Under each end of a shear's bed is a welded shelf that needs propping from below. At the shelf's rear a lug hangs down, 12 mm thick, 55 mm deep and reaching 40 mm out from the machine's post. From the lug's front face the shelf's underside runs 93 mm forward. Your part goes into that corner and stiffens both.

Take 2,850 N (cut 1,954, table 500, bed 400) downward on the shelf, 53 mm in front of the lug.

Two M8 setting screws pass through the lug from the front, 15 mm from the post. Their heads are 13 mm in diameter, and a hex key must reach them straight from the front. The washer of a bolt under the shelf begins 55 mm from the post. So the space between 21.5 and 55 mm from the post is yours. The shelf is cut back beside the post: from 33 mm in front of the lug onward, its side edge lies 25 mm from the post. One at each end of the machine, 600 a year.

The load bends the shelf down about the lug, so the prop needs its depth at the lug and almost none at the front. That makes it a triangle, 88 mm long and 55 mm high, laser-cut from 8 mm S235 and welded along both straight edges.

At the lug the moment is 2,850 x 53 = 151 N m. The plate alone, 8 x 55 mm, takes it at 37 N/mm², without counting the shelf.

It stands 26 to 34 mm from the post. That leaves 4.5 mm beside the screw heads, so the key goes in freely, and 6 mm of lug on the other side for a fillet weld. The front end stops 5 mm short of the shelf's front edge, which gives the weld room to run across the tip. On the post's side the shelf stands only 1 mm past the gusset over the front 55 mm, too little for a fillet. Weld that stretch on the other side alone, and the rest on both. The moment also shears this joint: the plate pushes on the lug about 37 mm below the shelf, two thirds of its depth, so 151 N m / 37 mm = 4,100 N runs along the weld. Even a single fillet with a 3 mm throat, 88 x 3 = 264 mm², sees only 11 N/mm² from the 2,850 N and 16 N/mm² from the 4,100 N, at right angles, so 19 N/mm² together.

Both tips are cut blunt at 3 mm, because a sharp point would melt away under the arc. The gusset is painted with its housing.

The part in FreeCAD (millimetres):

```python
"""Gusset. The origin is in the corner of lug and shelf, at the middle of the plate's thickness, 30 mm from the post; -y is forward."""

import FreeCAD as App
import Part
from FreeCAD import Vector

LAND = 5  # left beside a joint for its fillet weld
NOSE = 3  # the blunt tip of a web or gusset
TABLE_FRONT = -145
SHELF_BACK = -40
GUSSET_T = 8
GUSSET_H = 55
GAP_LUG_T = 12

reach = SHELF_BACK - GAP_LUG_T - TABLE_FRONT - LAND
x = -GUSSET_T / 2
profile = Part.makePolygon([
    Vector(x, 0, 0),
    Vector(x, -reach, 0),
    Vector(x, -reach, -NOSE),
    Vector(x, -NOSE, -GUSSET_H),
    Vector(x, 0, -GUSSET_H),
    Vector(x, 0, 0),
])
gusset = Part.Face(profile).extrude(Vector(GUSSET_T, 0, 0))

result = gusset
Part.show(result)
```
